Design the block that holds a drone's arm in its hub. Datum: arm axis, 80 mm from the hub centre; X outward, Z up.

- Hub plates, 2 mm thick, have inner faces at z = ±15 mm. Both have M3 holes at (±11.5, ±13.5); the lower has another at (0, 15).
- The upper plate has a 20 mm round opening. The lower has the same with a 7 mm round tail centred at x = -13.
- The arm is a 25 mm tube with a 22 mm bore. It ends at x = -15.3 and has a vertical 4.03 mm hole at x = 0 for a 4 x 30 mm shoulder screw with an M3 end.
- Three motor leads run through to the hub.

The arm brings 10 N m and 44 N upward. It must come out with the hub closed, and return without rolling. A load tray on M4 screws pulls down here with 24 N at full thrust, clear of 3 mm screw heads under the lower plate. Stay outside 58 mm radius. Yearly need: 3,000; no casting dies.

With dies ruled out, the block is milled from 6061-T6, which also gives durable threads. The body is 35 x 35 x 30 mm. That leaves 2.5 mm of metal above and below a 25.06 mm socket, 33 mm deep. A 22 mm bore carries the leads on into the hub.

A 1 mm slit opens one side. The wall opposite is thinned to 2.5 mm by a groove, so that it bends when the screw at (0, 15) draws the jaws together. That screw's hole leaves only about 0.9 mm of metal toward the socket and as much toward the outer face, the thinnest places in the block.

A 4.03 mm hole, reamed through both jaws, holds the shoulder screw and so fixes the tube's roll.

The lower boss is pear-shaped with 0.1 mm of play, so the block fits one way only. It stands 8 mm below the body, 3 mm past the screw heads, and has two M4 threads 12 mm apart for the tray.

CAD program (OpenSCAD, mm):

```openscad
// Root holder. X runs out along the arm. The pinch screw draws the slit shut; the lock screw pins the tube, in a hole reamed through both jaws.

$fn = 96;
eps = 0.01;

PLATE_GAP = 30;
M4 = 4;
M4_CORE = 3.3;
M3 = 3;
M3_CORE = 2.5;
M3_CLOSE = 3.2;
THREAD_DEPTH = 7;  // blind M3 holes
CORE_DEPTH = 8.5;
LEAD_IN = 0.5;
EDGE_BREAK = 0.3;
REAMED_OVER = 0.03;  // play of a locating screw in its reamed hole
LOCK_D = 4;
LOCK_L = 30;
LOCK_SEAT = LOCK_D + REAMED_OVER;
LOCK_SEAT_DEPTH = LOCK_L + 1;  // the head bears before the shoulder can
HOLDER_SIDE = 35;
HOLDER_CORNER = 3;
ROOT_SCREW_PITCH = [23, 27];  // wide enough to pass the 25 mm tube
ROOT_SCREWS = [for (s = [[1, 1], [-1, 1], [-1, -1], [1, -1]])
    [s[0] * ROOT_SCREW_PITCH[0] / 2, s[1] * ROOT_SCREW_PITCH[1] / 2]];
PILOT_D = 20;
DISC_D = PILOT_D - 0.5;  // the upper boss has room in the top plate
DISC_H = 1;
PILOT_TAIL_X = -13;  // the lower pilot is pear-shaped, so that the holder goes in one way only
PILOT_TAIL_D = 7;
SPIGOT_PLAY = 0.1;  // the lower boss locates, and stands 3 below the screw heads as a hard point
SPIGOT_H = 8;
HARD_POINT_PITCH = 12;  // two M4 in each lower boss, for the load's tray and for legs
HARD_THREAD_DEPTH = 8;
HARD_CORE_DEPTH = 9.5;
HARD_POINTS = [for (k = [1, -1]) [0, k * HARD_POINT_PITCH / 2]];
SOCKET_DEPTH = 33;
HOLDER_SLIT = 1;
ROOT_PINCH = [0, 15];  // across the lips of the slit
HINGE_WALL = 2.5;  // the wall opposite the slit is thinned to bend
HINGE_GROOVE = 6;
TUBE_D = 25;
TUBE_WALL = 1.5;
TUBE_BORE = TUBE_D - 2 * TUBE_WALL;
SEAT_D = TUBE_D + 0.06;

half = PLATE_GAP / 2;
side = HOLDER_SIDE / 2;

// A round post standing on z = 0, its foot chamfered.
module post(d, h) {
    cylinder(h = LEAD_IN, r1 = d / 2 - LEAD_IN, r2 = d / 2);
    translate([0, 0, LEAD_IN])
        cylinder(h = h - LEAD_IN, d = d);
}

// The holder's lower boss: the bottom plate's pear-shaped pilot, less the play, its tail toward the hub's middle.
module spigot(h) {
    hull() {
        post(PILOT_D - SPIGOT_PLAY, h);
        translate([PILOT_TAIL_X, 0, 0])
            post(PILOT_TAIL_D - SPIGOT_PLAY, h);
    }
}

// Blind tapped holes from the face at height z toward the middle.
module blind_threads(z, places, d = M3, depth = THREAD_DEPTH, core = M3_CORE, core_depth = CORE_DEPTH) {
    for (p = places)
        translate([p[0], p[1], z])
            rotate([z > 0 ? 180 : 0, 0, 0])
                translate([0, 0, -eps]) {
                    cylinder(h = depth + eps, d = d);
                    cylinder(h = core_depth + eps, d = core);
                }
}

module body() {
    translate([0, 0, -half])
        linear_extrude(PLATE_GAP)
            offset(r = HOLDER_CORNER)
                offset(delta = -HOLDER_CORNER)
                    square(HOLDER_SIDE, center = true);
    translate([0, 0, half + DISC_H])
        mirror([0, 0, 1])
            post(DISC_D, half + DISC_H);
    translate([0, 0, -half - SPIGOT_H])
        spigot(half + SPIGOT_H);
}

// The tube's seat and the bore behind it, along X, with a lead-in at both mouths.
module socket() {
    rotate([0, 90, 0])
        rotate_extrude()
            polygon([
                [0, -side - eps],
                [TUBE_BORE / 2 + LEAD_IN + eps, -side - eps],
                [TUBE_BORE / 2, -side + LEAD_IN],
                [TUBE_BORE / 2, side - SOCKET_DEPTH],
                [SEAT_D / 2, side - SOCKET_DEPTH],
                [SEAT_D / 2, side - LEAD_IN],
                [SEAT_D / 2 + LEAD_IN + eps, side + eps],
                [0, side + eps]
            ]);
}

module lock_seat() {
    translate([0, 0, half + DISC_H - LOCK_SEAT_DEPTH])
        cylinder(h = LOCK_SEAT_DEPTH + eps, d = LOCK_SEAT);
    translate([0, 0, half + DISC_H - EDGE_BREAK])
        cylinder(h = EDGE_BREAK + eps, r1 = LOCK_SEAT / 2, r2 = LOCK_SEAT / 2 + EDGE_BREAK + eps);
}

difference() {
    body();
    socket();

    for (z = [half, -half])
        blind_threads(z, ROOT_SCREWS);
    blind_threads(-half - SPIGOT_H, HARD_POINTS, M4, HARD_THREAD_DEPTH, M4_CORE, HARD_CORE_DEPTH);

    lock_seat();
    for (p = [[0, 0], ROOT_PINCH])
        translate(p)
            cylinder(h = 2 * PLATE_GAP, d = M3, center = true);
    translate([ROOT_PINCH[0], ROOT_PINCH[1], -half - eps])
        cylinder(h = half + eps, d = M3_CLOSE);

    // slit
    translate([-HOLDER_SIDE, 0, -HOLDER_SLIT / 2])
        cube([2 * HOLDER_SIDE, HOLDER_SIDE, HOLDER_SLIT]);
    // hinge groove
    translate([-HOLDER_SIDE, -SEAT_D / 2 - HINGE_WALL - HOLDER_SIDE, -HINGE_GROOVE / 2])
        cube([2 * HOLDER_SIDE, HOLDER_SIDE, HINGE_GROOVE]);
}
```
